Design the sprung, steerable front leg for a 34 kg aircraft, from pivot to axle.

Datum: the pivot axis at the keel's underside; x right, y forward, z up.
- The pivot bearing has an 8.1 mm bore and reaches from z = -2 to 30. A collar 6 mm high sits on top.
- A steering arm with a hub 12 mm high clamps on directly below the bearing, with one M4 set screw from the left, at half the hub's height (z = -8). It must not slip or slide.
- The wheel is 100 mm across and 30 mm wide, with an 8 mm bore 27 mm long. Its centre is at x = 0, y = -45, z = -142. A 6 mm collar holds it on each side, and it has to come off to the right.

A firm landing pushes the wheel up with as much as 935 N. There is no separate spring or damper. Strips are dusty and wet. Yearly need: 20.

With no separate spring, the leg itself must give. I bend it from one length of 8 mm spring wire: stem, strut and axle. The strut sweeps about 59 mm to the left and 45 mm back, and the axle returns from there to the wheel, so the strut's whole length springs and the wheel slides off to the right.

Both bends have a 25 mm radius. The lower one is worst: the wire there reaches about 59 mm from the wheel's centre, so 935 x 59 / 50.3 mm3 = 1,100 MPa. With the bend's own concentration I expect up to 1,290, of the wire's 1,400. That is close, so a sample should be load tested.

The stem rises to z = 37, 1 mm past the collar. The axle ends 21.5 mm right of the wheel's centre, 2 mm past its collar.

The set screw sits in a ground flat, 0.5 mm deep and 4.5 mm long, whose ends stop it from sliding. It is on the left because a landing bends the stem fore and aft, and stresses its sides least. A zinc flake coating guards against rust. The leg must not be electroplated: that can charge wire of this strength with hydrogen, and it may then snap under load.

The part in CadQuery (millimetres):

```python
"""Nose leg. Spring wire: stem, with a flat for the steering arm's screw, swept strut and axle.
The origin lies on the pivot axis, 138 mm above the keel's underside; x right, y forward, z up."""

import cadquery as cq

SEAM_Z = 330  # height of the origin over the floor
GEAR_TUBE = 30
CRADLE_TOP = -108
NOSE_TRAIL = 45
NOSE_CRANK = 80
NOSE_WIRE = 8
NOSE_BEND = 25
WHEEL_D = 100
WHEEL_SLEEVE = (13, 27)
COLLAR_W = 6
BUSH_FLANGE = (16, 2)
STEER_HUB = (16, 12)
STEM_FLAT, STEM_FLAT_L = 0.5, 4.5  # on the stem's side, where a landing bends it least; its ends keep the set screw from sliding
CRADLE_UNDER = CRADLE_TOP - GEAR_TUBE
STEER_TOP = CRADLE_UNDER - BUSH_FLANGE[1]
AXLE_Z, AXLE_END = WHEEL_D / 2 - SEAM_Z, WHEEL_SLEEVE[1] / 2 + COLLAR_W + 2
NOSE_LEG = [(0, 0, CRADLE_TOP + COLLAR_W + 1), (0, 0, STEER_TOP - 2 * STEER_HUB[1]), (-NOSE_CRANK, -NOSE_TRAIL, AXLE_Z), (AXLE_END, -NOSE_TRAIL, AXLE_Z)]


def bent_leg(points, d, radius):
    path = cq.Wire.makePolygon([cq.Vector(*p) for p in points]).fillet(radius)
    return cq.Workplane("XY", origin=points[0]).circle(d / 2).sweep(path)


STEM_FLAT_BOX = [(-NOSE_WIRE, -NOSE_WIRE / 2, STEER_TOP - (STEER_HUB[1] + STEM_FLAT_L) / 2), (STEM_FLAT - NOSE_WIRE / 2, NOSE_WIRE / 2, STEER_TOP - (STEER_HUB[1] - STEM_FLAT_L) / 2)]

low, high = (cq.Vector(*p) for p in STEM_FLAT_BOX)
flat = cq.Workplane("XY").box(*(high - low).toTuple(), centered=False).translate(low)

result = bent_leg(NOSE_LEG, NOSE_WIRE, NOSE_BEND).cut(flat)
```
